- Half of a closed gearbox for a robot car, on the side away from the wheel. 40,000 a year; one design serves left and right.
- Datum: the seam is z = 0, the output shaft's axis x = y = 0.
- Outside: a bracket bears at z = 9.4, the car's deck at y = 11.5 or -11.5. M3 screws pass at x 20.5, y ±8.75.
- Shaft: 5.4 mm journal, 7.5 N. Its collar ends at z 7.95.
- Steel pin, 2 mm, at x 11.25, ending at z 10.1.
- Largest gear: radius 9.4 about the shaft, up to z 1. The front face is at x = -11.
- Motor: along x on the seam, 20.1 mm across, 15.1 over flats, front at x 27.
- Other half: 1.4 mm dowels, 2 long, at x -8.1, y ±8.6; 1.7 mm tapping screws, 3.2 mm heads, from this side at x 23.2, y ±5.6.
- A strap 0.8 mm thick with a 5 mm wide eye keeps the motor in; it catches at x 33.5 and pulls toward +x.

Everything lies symmetrically about the x axis, so the same moulding can hang from either long side. I mould it in ABS with 0.6 degrees of draft and 1.3 mm walls round the gears.

The front wall is only 1.1 mm, which keeps the largest gear's teeth 0.5 mm clear of it. The pin ends 0.7 mm outside the bracket's face, so a peg of 4 mm diameter and 2 mm height holds it.

The shaft runs in a plain 5.6 mm bore. Screw heads sit in recesses 2.2 mm deep, clear of the bracket. The dowel sockets have 0.15 mm of play.

Behind the gear room a neck cradles the motor. Its hook has a 0.4 mm lip over the strap. A window through the wall under the lip lets the core form it, so no slide is needed. The neck's end and three sides of the window lean 3 degrees, as the mould's halves shut on each other there. A lug with a 2.2 mm hole stands at the front.

CAD program (build123d, mm):

```python
"""Gear case."""

import math
from build123d import *

DRAFT = 0.6  # degrees, on moulded walls
SHUT_OFF = 3  # degrees, on the neck's end and in the hook's window, where the mould's halves shut on each other
UP = (Align.CENTER, Align.CENTER, Align.MIN)
DOWN = (Align.CENTER, Align.CENTER, Align.MAX)
SIDES = (-1, 1)
AXLE_Z = 33.5
PLATE_Z = 45
BOX_FRONT, BOX_REAR, BOX_T = -11, 26, 18.8
BOX_H = 2 * (PLATE_Z - AXLE_Z)  # the plate rests on it
BOX_R, BOX_EDGE = 5, 0.5
BOX_WALL, ROOM_EDGE = 1.3, 0.4
FRONT_WALL = 1.1  # thinner, so that the largest gear's teeth run clear of it, as of the dowels' bosses
FACE = BOX_T / 2
FLOOR = FACE - BOX_WALL
NECK_END, NECK_D, NECK_T = 38, 22.4, 17.4
FIX_X, FIX_PITCH, FIX_D = 20.5, 17.5, 3.1
LUG_L, LUG_W, LUG_T, LUG_HOLE = 4.8, 5.2, 2.7, 2.2
PEG_D, PEG_H = 4, 2
HOOK_X, HOOK_L, HOOK_W, HOOK_H = 33.5, 3.5, 4.4, 1.9
HOOK_LIP, HOOK_GAP = 0.4, 1  # its lip reaches over the strap
HOOK_WINDOW = 1  # through the wall under the lip, for the core that forms it
CASE_SCREW_X, CASE_SCREW_PITCH = 23.2, 11.2
CASE_SCREW = 1.7
CASE_SCREW_HEAD = 3.2
CASE_SCREW_SINK = 2.2
DOWEL_X, DOWEL_PITCH, DOWEL_D, DOWEL_H, DOWEL_BOSS = -8.1, 17.2, 1.4, 2, 3.5
ROOM_TAIL = [(17.9, 7, 1), (21.2, 3.4, 1), (25.4, 3.4)]  # the gear room narrows between the screws
RELIEF_AT, RELIEF_D, RELIEF_H = (24.7, 8.8), 1.9, 5.5
PIN_D = 2
PIN_TOP = 10.1
RUN_PLAY = 0.2
PIN_PLAY = 0.15
END_PLAY = 0.15
LEAD_IN = 0.3
CENTRES = 11.25  # from the output shaft to the gear pin
SHAFT_D = 5.4
SHAFT_BORE = SHAFT_D + RUN_PLAY
PIN_SOCKET = PIN_D + 0.04
MOTOR_X = 27
CAN_D = 20.1
CAN_FLATS = 15.1
CAN_L = 20
CAP_L = 5
BOSS_D = 6.1


def lean(height, degrees=DRAFT):
    return height * math.tan(math.radians(degrees))


def both_sides(*points):
    return [(x, side * y) for x, y in points for side in SIDES]


def corners(sketch, *points):
    return [v for v in sketch.vertices() if any(math.dist((v.X, v.Y), p) < 0.01 for p in points)]


def section(*points):
    """A closed outline; a third number rounds that corner."""
    with BuildSketch(mode=Mode.PRIVATE) as outline:
        turn = sum(a[0] * b[1] - b[0] * a[1] for a, b in zip(points, points[1:] + points[:1]))
        Polygon(*[p[:2] for p in (points if turn > 0 else points[::-1])], align=None)
        for p in points:
            if len(p) == 3:
                fillet(corners(outline, p[:2]), p[2])
    return outline.sketch


def double_d(diameter, flats):
    with BuildSketch(mode=Mode.PRIVATE) as outline:
        Circle(diameter / 2)
        Rectangle(diameter + 1, flats, mode=Mode.INTERSECT)
    return outline.sketch


def across(x):
    return Plane.YZ.offset(x)


def housing_skin():
    """The outside of half a gearbox, standing on its seam."""
    with BuildPart() as neck:
        extrude(across(0) * double_d(NECK_D, NECK_T), NECK_END)
        with BuildSketch():
            with Locations((BOX_REAR, 0)):
                Rectangle(2 * (NECK_END - BOX_REAR), 2 * NECK_D)
        extrude(amount=FACE, taper=SHUT_OFF, mode=Mode.INTERSECT)
    with BuildPart() as skin:
        extrude(section((BOX_FRONT, -BOX_H / 2, BOX_R), (BOX_REAR, -BOX_H / 2), (BOX_REAR, BOX_H / 2), (BOX_FRONT, BOX_H / 2, BOX_R)), FACE, taper=DRAFT)
        fillet(skin.edges().group_by(Axis.Z)[-1], BOX_EDGE)
        add(neck.part)
        flat = NECK_T / 2  # the strap rides up the hook's ramp and is drawn in under its lip
        lip, top = HOOK_X - HOOK_LIP, flat + HOOK_H
        hook = section((HOOK_X, flat), (HOOK_X + HOOK_L, flat), (HOOK_X + 1, top), (lip, top, 0.4), (lip, flat + HOOK_GAP), (HOOK_X, flat + HOOK_GAP))
        extrude(Plane.XZ * hook, HOOK_W / 2, both=True)
    return skin.part


def hook_window():
    """It widens from the lip toward the seam on three sides; the fourth is the face that the strap pulls on."""
    lip = NECK_T / 2 + HOOK_GAP
    grow = lean(lip, SHUT_OFF)
    with BuildPart() as window:
        with BuildSketch():
            with Locations((HOOK_X, 0)):
                Rectangle(2 * (HOOK_WINDOW + grow), HOOK_W + 2 * grow)
        extrude(amount=lip, taper=SHUT_OFF)
        split(bisect_by=across(HOOK_X), keep=Keep.BOTTOM)
    return window.part


def housing_half():
    """What case and cover share: the gear room, the motor's cradle and the fixing holes."""
    wall = BOX_H / 2 - BOX_WALL
    side = [(BOX_FRONT + FRONT_WALL, wall, BOX_R - BOX_WALL), (ROOM_TAIL[0][0], wall), *ROOM_TAIL]
    with BuildPart() as cradle:
        extrude(across(MOTOR_X - 1) * double_d(CAN_D + END_PLAY, CAN_FLATS + END_PLAY), CAN_L)
        with BuildSketch():
            with Locations((MOTOR_X - lean(CAN_FLATS / 2), 0)):
                Rectangle(CAN_L, 2 * CAN_D, align=(Align.MIN, Align.CENTER))
        extrude(amount=FACE, taper=DRAFT, mode=Mode.INTERSECT)
        with BuildSketch(across(CASE_SCREW_X)):
            Circle((BOSS_D + END_PLAY) / 2)
        extrude(amount=CAP_L)
    with BuildPart() as room:
        extrude(section(*side, *[(x, -y, *rest) for x, y, *rest in side[::-1]]), FLOOR, taper=DRAFT)
        fillet(room.edges().group_by(Axis.Z)[-1], ROOM_EDGE)
    skin, window = housing_skin(), hook_window()
    with BuildPart() as half:
        add(skin)
        add(room.part, mode=Mode.SUBTRACT)
        add(cradle.part, mode=Mode.SUBTRACT)
        add(window, mode=Mode.SUBTRACT)
        with Locations(*both_sides((DOWEL_X, DOWEL_PITCH / 2))):
            Cone(DOWEL_BOSS / 2, DOWEL_BOSS / 2 + lean(FLOOR, 1), FLOOR, align=UP)
        with Locations(*both_sides((FIX_X, FIX_PITCH / 2))):
            Cone(FIX_D / 2 + lean(FACE), FIX_D / 2, FACE, align=UP, mode=Mode.SUBTRACT)
            with Locations((0, 0, FACE)):
                Cone(FIX_D / 2 - LEAD_IN, FIX_D / 2 + LEAD_IN, 2 * LEAD_IN, align=DOWN, mode=Mode.SUBTRACT)
        with Locations(*both_sides(RELIEF_AT)):  # the rear corners are cored
            Cone(RELIEF_D / 2, RELIEF_D / 2 - lean(RELIEF_H), RELIEF_H, align=UP, mode=Mode.SUBTRACT)
    return half.part


half = housing_half()
with BuildPart() as case:
    add(half)
    with Locations((CENTRES, 0, FACE)):  # the peg holds the gear pin's end
        Cylinder(PEG_D / 2, PEG_H, align=UP)
    fillet(case.edges().group_by(Axis.Z)[-1], BOX_EDGE)
    with Locations((CENTRES, 0, PIN_TOP)):
        Cylinder(PIN_SOCKET / 2, PIN_TOP, align=DOWN, mode=Mode.SUBTRACT)
    tip, root = BOX_FRONT - LUG_L, BOX_FRONT - END_PLAY
    with BuildSketch() as lug:
        add(section((tip, -LUG_W / 2, 0.6), (root, -LUG_W / 2), (root, LUG_W / 2), (tip, LUG_W / 2, 0.6)))
        with Locations((BOX_FRONT - LUG_L / 2, 0)):
            Circle(LUG_HOLE / 2, mode=Mode.SUBTRACT)
    extrude(amount=LUG_T / 2, both=True)
    with Locations((BOX_FRONT, 0)):
        Box(BOX_WALL, LUG_W, LUG_T / 2, align=UP)
    Hole(SHAFT_BORE / 2)
    for x, bore in ((0, SHAFT_BORE), (CENTRES, PIN_SOCKET)):
        with Locations((x, 0, FLOOR)):
            Cone(bore / 2 + LEAD_IN, bore / 2 - LEAD_IN, 2 * LEAD_IN, align=UP, mode=Mode.SUBTRACT)
    with Locations(*both_sides((CASE_SCREW_X, CASE_SCREW_PITCH / 2))):
        Cone(CASE_SCREW / 2 + 0.1 + lean(FACE), CASE_SCREW / 2 + 0.1, FACE, align=UP, mode=Mode.SUBTRACT)
        with Locations((0, 0, FACE)):
            Cylinder(CASE_SCREW_HEAD / 2 + 0.1, CASE_SCREW_SINK, align=DOWN, mode=Mode.SUBTRACT)
    with Locations(*both_sides((DOWEL_X, DOWEL_PITCH / 2))):  # sockets for the cover's dowels
        Cylinder((DOWEL_D + PIN_PLAY) / 2, DOWEL_H + 0.5, align=UP, mode=Mode.SUBTRACT)

result = case.part
```
